- Sliding arm inside a side beam. It carries a track's front idler and moves to tension the track.
- Datum: the beam's front end, x rearward, in the working position.
- It slides in a window 39.4 × 59.4 mm (width × height) from x −8 to 0. At x 230, tail guides leave 40 × 60.2 mm.
- Its front end, at x −30, is welded to a lever that carries the idler.
- Travel: 40 mm forward, 22 back. A fixed 12 mm cross pin at x 165, on the arm's centreline, must limit the forward travel only.
- A fixed 36 mm axle crosses the beam at x 80, 52 mm below the centreline.
- Load: 5 kN upward at the idler axle, at most 275 mm ahead of the datum.
- Greased, but exposed to mud.
- 200 a year.

At full extension the idler's 5 kN acts 271 mm ahead of the window's middle, so the arm must take 1,355 N m there.

A hollow section does this with little weight: S355, 40 × 60 × 5 mm. Drawn and welded tube isn't true enough to slide, so all four sides are skimmed to 39 × 59 mm, which leaves 4.5 mm walls. The section modulus is about 11,000 mm³, and the stress 123 MPa.

The arm is 315 mm long. Extended by 40 mm, its tail still reaches 15 mm past the middle of the rear guides. Its underside passes the fixed axle with 4.5 mm to spare.

A slot 15 mm wide and 76.5 long in each side wall clears the pin. Its rear end meets the pin after exactly 40 mm. Its front end still has 2.5 mm left when the arm is fully back.

Fully back, the arm's front end lies level with the window's front face, so a fillet weld round a square end would stop the arm about 5 mm short of its 22 mm. The end is therefore bevelled at 45°, 4 mm deep, which leaves a 0.5 mm root face for the weld to melt through. The seam to the lever fills the bevel and is ground flush with the arm's sides.

CAD program (build123d, mm):

```python
"""Slider, in its working position. The beam's front end, the brief's datum, is at x = 235; y and z count from the arm's centreline."""

from build123d import *

PLATE_T = 8
VENT_D = 4
BEAM_FRONT = 235
SLIDER_TUBE, SLIDER_W, SLIDER_H = (40, 60, 5), 39, 59  # skimmed on all four sides, and greased
SLIDER_FRONT = 205
SLIDER_REAR = 520
ROOT_FACE = 0.5  # what the weld bevel leaves of the wall at the front end
TAKE_UP, LET_OFF = 40, BEAM_FRONT - PLATE_T - SLIDER_FRONT
STOP_X, STOP_D, SLOT_W = 400, 12, 15  # a pin through the beam runs in the slider's slots
SLOT_FRONT, SLOT_REAR = STOP_X - LET_OFF - 1, STOP_X + TAKE_UP - (SLOT_W - STOP_D) / 2
HIGH = (Align.CENTER, Align.CENTER, Align.MAX)


def corner_r(section):
    return 2 * section[2]


def tube_section(section):
    """A hollow section across x."""
    w, h, wall = section
    with BuildSketch(Plane.YZ) as sketch:
        RectangleRounded(w, h, corner_r(section))
        RectangleRounded(w - 2 * wall, h - 2 * wall, corner_r(section) - wall, mode=Mode.SUBTRACT)
    return sketch.sketch


def drilled_tube(section, start, end, holes=(), d=0, vent=None):
    """A tube along x, with upright holes through both walls and a vent in its underside."""
    with BuildPart() as tube:
        extrude(tube_section(section).moved(Pos(start, 0, 0)), end - start)
        if holes:
            with Locations(*[(x, 0) for x in holes]):
                Hole(d / 2)
        if vent is not None:
            with Locations((vent, 0)):
                Cylinder(VENT_D / 2, section[1], align=HIGH, mode=Mode.SUBTRACT)
    return tube.part


with BuildPart() as slider:
    add(drilled_tube(SLIDER_TUBE, SLIDER_FRONT, SLIDER_REAR))
    chamfer(slider.faces().sort_by(Axis.X)[0].outer_wire().edges(), SLIDER_TUBE[2] - ROOT_FACE)  # for the lever's seam, which is ground flush
    Box(2 * SLIDER_REAR, SLIDER_W, SLIDER_H, mode=Mode.INTERSECT)
    with BuildSketch(Plane.XZ):
        with Locations(((SLOT_FRONT + SLOT_REAR) / 2, 0)):
            SlotCenterToCenter(SLOT_REAR - SLOT_FRONT, SLOT_W)  # its rear end limits the take-up
    extrude(amount=SLIDER_W, both=True, mode=Mode.SUBTRACT)

result = slider.part
```
